- One of two side pivots by which a welding gun holds its actuator.
- Datum: a 26 mm spot face in the aluminium housing, 0.5 mm below the surrounding pad; outward is positive.
- Gun side: a bush of 25 mm bore covers the pivot from 0.5 to 20.5 mm. It swings a few degrees at each weld.
- Housing side: a blind 20 mm bore, 18.5 mm deep. An M4 set screw meets it square to its axis, 5.5 mm below the spot face.
- Load: half of 13 kN, so 6.5 kN across the pivot at the bush's middle, up to 20 million times.
- Weld spatter and water. Every gram rides on a robot.
- 800 a year.

A swinging bush, water and spatter call for a hard surface that does not rust: 420 stainless, turned, hardened to 48 HRC and ground.

The shank is 18 mm long and pressed in with 0.05 mm of interference, so its length resists the tipping moment. At the shoulder the moment is 6,500 x 10.5 = 68 N m. A 20 mm section with a 4 mm hole sees 87 MPa there, which is modest for this steel.

The outer end needs less, so an 18 mm bore, 16 mm deep, takes weight out and leaves a 3.5 mm wall. The 4 mm hole runs on through the shank and lets air escape from the blind bore during pressing. A shallow 5 mm dimple receives the set screw, which stops the shank from creeping. Two countersunk 4 mm cross holes open through the pivot's wall.

The part in CadQuery (millimetres):

```python
"""Trunnion. z = 0 is its shoulder; the dimple faces +x."""

import math
import cadquery as cq

EDGE = 0.5
SLIP = 0.04
TRUNNION_D = 25
TRUNNION_L = 20
TRUNNION_BORE = 18
TRUNNION_BORE_L = 16
TRUNNION_SINK = 0.5
TRUNNION_HOLE_D, TRUNNION_HOLE_SINK, TRUNNION_HOLE_Z = 4, 5, 12.5
SHANK_D, SHANK_PRESS, SHANK_L, SHANK_VENT_D = 20, 0.05, 18, 4  # a long pressed shank takes the thrust and its moment, and leaves the housing 4 mm of wall on one side of the bore
DIMPLE_D = 5
DIMPLE_DEEP = 0.3
DIMPLE_Z = -5.5
TRUNNION_TOP = TRUNNION_SINK + TRUNNION_L
TRUNNION_R, SHANK_R = (TRUNNION_D - SLIP / 2) / 2, (SHANK_D + SHANK_PRESS) / 2
BORE_FILLET = 0.6


def drilled(plane, d, depth, point=140):
    """A drilled hole, from the plane's origin down its -x to depth, with the drill's point below."""
    tip = d / 2 / math.tan(math.radians(point / 2))
    return (
        cq.Workplane(plane)
        .polyline([(0, 0), (0, d / 2), (-depth, d / 2), (-depth - tip, 0)])
        .close()
        .revolve(360, (0, 0), (1, 0))
    )


pin = (
    cq.Workplane("XZ")
    .moveTo(SHANK_VENT_D / 2, -SHANK_L)
    .lineTo(SHANK_R - EDGE, -SHANK_L)
    .lineTo(SHANK_R, 1.5 - SHANK_L)
    .lineTo(SHANK_R, -EDGE)
    .tangentArcPoint((SHANK_R + EDGE, 0), relative=False)
    .lineTo(TRUNNION_R, 0)
    .lineTo(TRUNNION_R, TRUNNION_TOP - EDGE)
    .lineTo(TRUNNION_R - EDGE, TRUNNION_TOP)
    .lineTo(TRUNNION_BORE / 2 + EDGE, TRUNNION_TOP)
    .lineTo(TRUNNION_BORE / 2, TRUNNION_TOP - EDGE)
    .lineTo(TRUNNION_BORE / 2, TRUNNION_TOP - TRUNNION_BORE_L + BORE_FILLET)
    .tangentArcPoint((TRUNNION_BORE / 2 - BORE_FILLET, TRUNNION_TOP - TRUNNION_BORE_L), relative=False)
    .lineTo(SHANK_VENT_D / 2, TRUNNION_TOP - TRUNNION_BORE_L)
    .close()
    .revolve(360, (0, 0), (0, 1))
)

for side in (-1, 1):
    outside = cq.Plane(origin=(side * TRUNNION_R, 0, 0), xDir=(0, side, 0), normal=(side, 0, 0))
    pin = (
        pin.copyWorkplane(cq.Workplane(outside))
        .pushPoints([(0, TRUNNION_HOLE_Z)])
        .cskHole(TRUNNION_HOLE_D, TRUNNION_HOLE_SINK, 90, depth=TRUNNION_R)
    )

pin = pin.cut(drilled(cq.Plane.named("XY", origin=(SHANK_R, 0, DIMPLE_Z)), DIMPLE_D, DIMPLE_DEEP, point=118))

result = pin
```
